Inside a small welded battery case, a lithium pouch cell must not rattle, yet its broad face has to stay free to swell. The pouch is 25 mm wide and 35 mm long with its long edges rounded to 2 mm, there is 1.0 mm between its top and the lid above when new, and the lid's lip leaves an opening of 24.6 x 36.6 mm round the space; this piece fills that gap and must stay in place while the case is closed, 200,000 times a year.

A full sheet of foam would press on the middle of the pouch, just where it swells. So I make a frame that bears only near the edges: 21 x 31 mm outside with a 3 mm rim, which leaves 15 x 25 mm open. The pouch is 25 mm wide with 2 mm roundings, so its flat top is 21 mm wide and the frame uses all of it.

The foam is 1.5 mm thick and is squeezed to 1.0 mm when the lid goes on. That holds the cell down and takes up its tolerance. Self-adhesive sheet keeps the piece on the cell during closing. It is die cut, a flat outline with corners of 4 mm outside and 1 mm inside.

CAD program (OpenSCAD, mm):

```openscad
// Cell pad.

$fn = 96;

cell_pad = [21.0, 31.0, 1.5];  // a foam frame holds the cell down by its edges, and its face is free to swell
cell_pad_rim = 3.0;
cell_pad_corner = 4.0;

eps = 0.01;

module rounded_rectangle(size, r) {
    offset(r = r)
        square([size[0] - 2 * r, size[1] - 2 * r], center = true);
}

module pad_outline(inset) {
    rounded_rectangle([cell_pad[0] - 2 * inset, cell_pad[1] - 2 * inset], cell_pad_corner - inset);
}

module make_cell_pad() {
    difference() {
        linear_extrude(height = cell_pad[2])
            pad_outline(0);
        translate([0, 0, -eps])
            linear_extrude(height = cell_pad[2] + 2 * eps)
                pad_outline(cell_pad_rim);
    }
}

make_cell_pad();
```
